An electronics tray slides into a round underwater hull together with the hull's end cap. This part joins tray and cap. Datum: the hull's axis.
- It must pass a 162.6 mm bore.
- Cap: four M3 threads on a 150 mm circle, at 45° to the vertical.
- Tray: an upright sheet tab, 70 mm wide, with its top edge 23 mm below the axis. Two M4 screws, 31 mm below the axis and 22 mm to each side.
- Four heat pipes pass through at the height of the axis, up to 22 mm to each side.
- An earth screw with a ring terminal sits on the cap, 75 mm above the axis, and must stay free.
- The cap is hollow, with a 144 mm bore toward the hull. Water that leaks into it and rises to the bore's lower edge must run on into the hull, where the leak probe is.
- The tray weighs about 3 kg; its far end has its own support.
- Dry air, up to about 70 °C.
- 240 a year.

A flat plate does it all, so I laser-cut it from 5 mm acetal. The load is small: half of a 3 kg tray is 15 N on four screws. Acetal needs no coating and doesn't scratch the bore as it slides in.

The outside is 161.6 mm, half a millimetre clear all round. A large window, 66 mm in radius, lets the heat pipes and leads through, and leaves a rim 14.8 mm wide for the cap's screws. Its lower edge is straight and lies 21 mm below the axis, 2 mm above the tray's tab, so the tab bears on solid plate.

At the top a 16 mm gap opens the ring, so the earth terminal sits directly on the cap's metal. The ring is then a C, but once it is screwed to the cap it can't spread.

The screw holes are 3.6 mm for M3 and 4.5 mm for M4, which allows for the bends in the sheet tray. A 20 mm hole near the bottom reaches down to 72 mm below the axis, level with the lower edge of the cap's bore, and lets leaked water through to the probe.

CAD program (FreeCAD, mm):

```python
"""Tray ring. Holds the tray on the stern cap; open at the top for the earth screw."""

import math
import FreeCAD as App
import Part
from FreeCAD import Vector

HULL_D = 165
HULL_WALL = 1.2
HULL_BORE = HULL_D - 2 * HULL_WALL
TRAY_CIRCLE = 150
TRAY_DROP = 47
TRAY_TAB = (70, 24)
RING_T = 5
TAB_SCREWS = ((-22, 16), (22, 16))


def sin(a):
    return math.sin(math.radians(a))


def cos(a):
    return math.cos(math.radians(a))


def circle(count, d, start=0):
    return [Vector(d / 2 * cos(a), d / 2 * sin(a), 0) for a in (start + 360 * k / count for k in range(count))]


def drilled(shape, places, d):
    return shape.cut([Part.makeCylinder(d / 2, RING_T, p) for p in places])


def tray_end(d, r):
    """A disc, x up, with a window of radius r above the tray's tab."""
    edge = TRAY_TAB[1] - TRAY_DROP + 2
    half = math.sqrt(r * r - edge * edge)
    low, high = Vector(edge, -half, 0), Vector(edge, half, 0)
    arc = Part.Arc(low, Vector(r, 0, 0), high).toShape()
    side = Part.LineSegment(high, low).toShape()
    window = Part.Face(Part.Wire([arc, side])).extrude(Vector(0, 0, RING_T))
    disc = Part.makeCylinder(d / 2, RING_T).cut(window)
    return drilled(disc, [Vector(z - TRAY_DROP, y, 0) for y, z in TAB_SCREWS], 4.5)


piece = tray_end(HULL_BORE - 1, 66)
piece = piece.cut(Part.makeBox(HULL_D, 16, RING_T, Vector(0, -8, 0)))
piece = drilled(piece, [Vector(-62, 0, 0)], 20)
piece = drilled(piece, circle(4, TRAY_CIRCLE, 45), 3.6)

result = piece.removeSplitter()
Part.show(result)
```
